Four of these carry a drone's camera gimbal and keep the rotors' shake out of the picture. The hung mass is 195 g, shared evenly, and rises to 2.1 g in a hard climb; the rotors turn at about 67 Hz in hover. The gimbal hangs from a plate 1.2 mm thick that lies 4.7 mm above a fixed ceiling 1.4 mm thick, so its weight presses the two together. Both have a 4.4 mm hole for each damper, in line. The suspension should swing at about a third of the rotors' rate, and water must not get through the holes from below. Fitting is by hand, without loose parts. 40,000 a year, outdoors, in frost and summer heat.

A third of 67 Hz is about 22 Hz. For 195 g that means 0.195 x (2π x 22)² = 3,700 N/m, or roughly 0.9 N/mm for each of four.

A solid plug in a 4.7 mm gap would be far stiffer, so the middle is a hollow ball, 7.2 mm across with a wall of 0.55 mm at its waist. Silicone of 40 Shore A stays soft in the cold. At 2.1 g each damper carries 1.0 N and, at 0.9 N/mm, sinks about 1.1 mm, well within the gap.

That this ball has 0.9 N/mm is not yet shown. Its waist has a section of 11.5 mm², not much less than the 15 mm² of a solid 4.4 mm plug, which at 1.7 MPa would have 15 x 1.7 / 4.7 = 5.4 N/mm. Only the bulge of the wall makes the ball softer, and it may well stay above 0.9. So press the first mouldings before the rest are made: 1.0 N must sink them by about 1.1 mm. If they sink less, a softer silicone in the same mould brings the stiffness down.

At both ends a 4.4 mm neck fills its hole, and a 6.6 mm head with a tapered tip is pulled through and holds by itself. The 3 mm bore is open at the bottom, where the core of the compression mould strips out. The top is closed, so no water passes. The mould splits in a plane through the axis and opens across it, because the heads and the ball would catch in one that opens along it.

The model, in OpenSCAD:

```openscad
// Damper. A hollow ball, shut at the top, of 40 Shore A and meant to have 0.9 N/mm:
// four then tune the gimbal to 22 Hz, a third of the rotors' rate in hover.

$fn = 96;

CEILING = 92.9;
LINER_T = 1.4;
GIMBAL = [0, -122, 46];
PANCAKE_H = 8;
PAN_FACE = 45;
PLATE_T = 1.2;
DAMPER_NECK = 4.4;

// A solid of revolution through steps [diameter, height], which close on themselves.
module turned(steps) {
    rotate_extrude()
        polygon([for (s = steps) [s[0] / 2, s[1]]]);
}

DAMPER_H = GIMBAL[2] + PAN_FACE + PANCAKE_H - CEILING - LINER_T;
DAMPER_ENDS = [-LINER_T - 1.4, DAMPER_H + PLATE_T + 1.4];
DAMPER_BORE = [
    [0, DAMPER_H - 0.5],
    [3, DAMPER_H - 0.5],
    [6.1, DAMPER_H / 2 + 0.1],
    [6.1, DAMPER_H / 2 - 0.1],
    [3, 0.5],
    [3, DAMPER_ENDS[0]]
];

top = DAMPER_H + PLATE_T;
head = DAMPER_NECK + 2.2;

turned(concat([
    [DAMPER_NECK, DAMPER_ENDS[0]],
    [head, -LINER_T - 0.6],
    [head, -LINER_T],
    [DAMPER_NECK, -LINER_T],
    [DAMPER_NECK, 0],
    [5.6, 0],
    [5.6, 1.1],
    [7.2, DAMPER_H / 2 - 0.3],
    [7.2, DAMPER_H / 2 + 0.3],
    [5.6, DAMPER_H - 1.1],
    [5.6, DAMPER_H],
    [DAMPER_NECK, DAMPER_H],
    [DAMPER_NECK, top],
    [head, top],
    [head, top + 0.6],
    [DAMPER_NECK, DAMPER_ENDS[1]],
    [0, DAMPER_ENDS[1]]
], DAMPER_BORE));
```
